Where a drive shaft leaves the dry motor box of a pool robot, 4 m under water, one housing must carry bearing, seals and gearmotor on one axis and lead the motor's heat out. From the box's end face, outward positive, in mm: the box offers a 56 bore and four screw holes on a 70 circle; the motor's plate ends at −16, with four M3 screws on a 48.5 circle and screw heads 41 across in front of it; the shaft's 16 collar has a set screw at −9, 52° round from a plate screw, tightened last; a 12 × 24 × 6 bearing stands at 17 to 23, then two 10 × 22 × 7 seals; and a pulley begins at 40, with 160 N of belt pull at 47. The housing goes in through an 80.3 hole, a track runs 19 above the axis from 14 outward, and 2,400 are made a year.

Heat and alignment both point to metal. I turn the housing from 6061-T6 and hard anodise it against pool water. The bearing seat is masked, and the seals' seat is bored 0.04 mm over size for the coat.

An 80 × 5 mm flange just passes the hole and takes the four screws. Behind it a spigot fills the box's bore. Its O-ring groove, 52 mm across, squeezes a 2.5 mm cord to 2 mm.

A nose 30 mm across runs out to 39 mm, clear of pulley and track. It leaves 3 mm of wall round the bearing and 4 mm round the seals, which sit side by side from 24.2 mm.

The back is recessed to 41.6 mm across for the motor's screw heads, and tapped M3 for its plate. A 4.5 mm radial hole at −9 reaches the set screw. It lies inboard of the O-ring at −4, so it opens only into the dry side.

CAD program (FreeCAD, mm):

```python
"""Seal housing. It leads the motor's heat into the water."""

import math

import FreeCAD as App
import Part
from FreeCAD import Vector

CLEAR = 4.5
ANODISE = 0.04  # what the hard coat closes a bore by
SHAFT_TURN = 52
BEARING_D = 24
BEARING_W = 6
LIP_SEAL_D = 22
SEAT_BORE, SEAL_BORE = BEARING_D - 0.01, LIP_SEAL_D + ANODISE  # 24 K7; 22 H8 once coated
PAD_X = 136  # the motor box's end faces
HOUSING_D, HOUSING_T, HOUSING_PCD = 80, 5, 70
HOUSING_SPIGOT_D, HOUSING_SPIGOT_L, NOSE_D, NOSE_L = 56, 16, 30, 39
HOUSING_BEARING, HOUSING_SEAL, HOUSING_RECESS = 17, 24.2, -5.5  # from the flange's seat
RING_AT = -4
RING_GROOVE_D = 52
RING_GROOVE_W = 3.4
PLATE_PCD = 48.5
PLATE_TAP = 6.5
PLATE_DRILL = 8
SHAFT_X = 121
SET_SCREW_AT = 6


def half_section(*points):
    """A half section (radius, height) to revolve about z."""
    corners = [Vector(x, 0, z) for x, z in points]
    return Part.Face(Part.makePolygon(corners + corners[:1]))


def bore(d, z0, z1, x=0, y=0):
    return Part.makeCylinder(d / 2, z1 - z0, Vector(x, y, z0))


def polar(r, degrees):
    return r * math.cos(math.radians(degrees)), r * math.sin(math.radians(degrees))


def circle_of(pcd, count=4, start=45):
    return [polar(pcd / 2, start + k * 360 / count) for k in range(count)]


def housing_profile():
    """Outside and inside, each from the motor's end; z = 0 on the motor box."""
    rs, rf, rn, rb, rl, back = HOUSING_SPIGOT_D / 2 - 0.22, HOUSING_D / 2, NOSE_D / 2, SEAT_BORE / 2, SEAL_BORE / 2, -HOUSING_SPIGOT_L
    g0, g1, rg = RING_AT - RING_GROOVE_W / 2, RING_AT + RING_GROOVE_W / 2, RING_GROOVE_D / 2
    outside = [(rs - 0.6, back), (rs, back + 1), (rs, g0), (rg, g0), (rg, g1), (rs, g1), (rs, 0), (rf, 0), (rf, HOUSING_T - 0.5), (rf - 0.5, HOUSING_T), (rn + 2, HOUSING_T), (rn, HOUSING_T + 2), (rn, NOSE_L - 0.5), (rn - 0.5, NOSE_L)]
    inside = [(20.8, back), (20.8, HOUSING_RECESS), (rb + 0.3, HOUSING_RECESS), (rb + 0.3, HOUSING_BEARING - 1), (rb, HOUSING_BEARING), (rb, HOUSING_BEARING + BEARING_W), (9.5, HOUSING_BEARING + BEARING_W),
              (9.5, HOUSING_SEAL), (rl, HOUSING_SEAL), (rl, NOSE_L - 0.8), (rl + 0.3, NOSE_L)]
    return outside, inside


outside, inside = housing_profile()
housing = half_section(*outside, *inside[::-1]).revolve(Vector(0, 0, 0), Vector(0, 0, 1), 360)
for x, y in circle_of(HOUSING_PCD):
    housing = housing.cut(bore(CLEAR, 0, HOUSING_T, x, y))
for x, y in circle_of(PLATE_PCD, 4, 0):
    for d, deep in ((3, PLATE_TAP), (2.5, PLATE_DRILL)):
        housing = housing.cut(bore(d, -HOUSING_SPIGOT_L, deep - HOUSING_SPIGOT_L, x, y))
housing = housing.cut(Part.makeCylinder(CLEAR / 2, HOUSING_D, Vector(0, 0, SHAFT_X + SET_SCREW_AT - PAD_X), Vector(*polar(1, SHAFT_TURN), 0)))  # to the set screw, on the dry side of the O-ring

result = housing.removeSplitter()
Part.show(result)
```
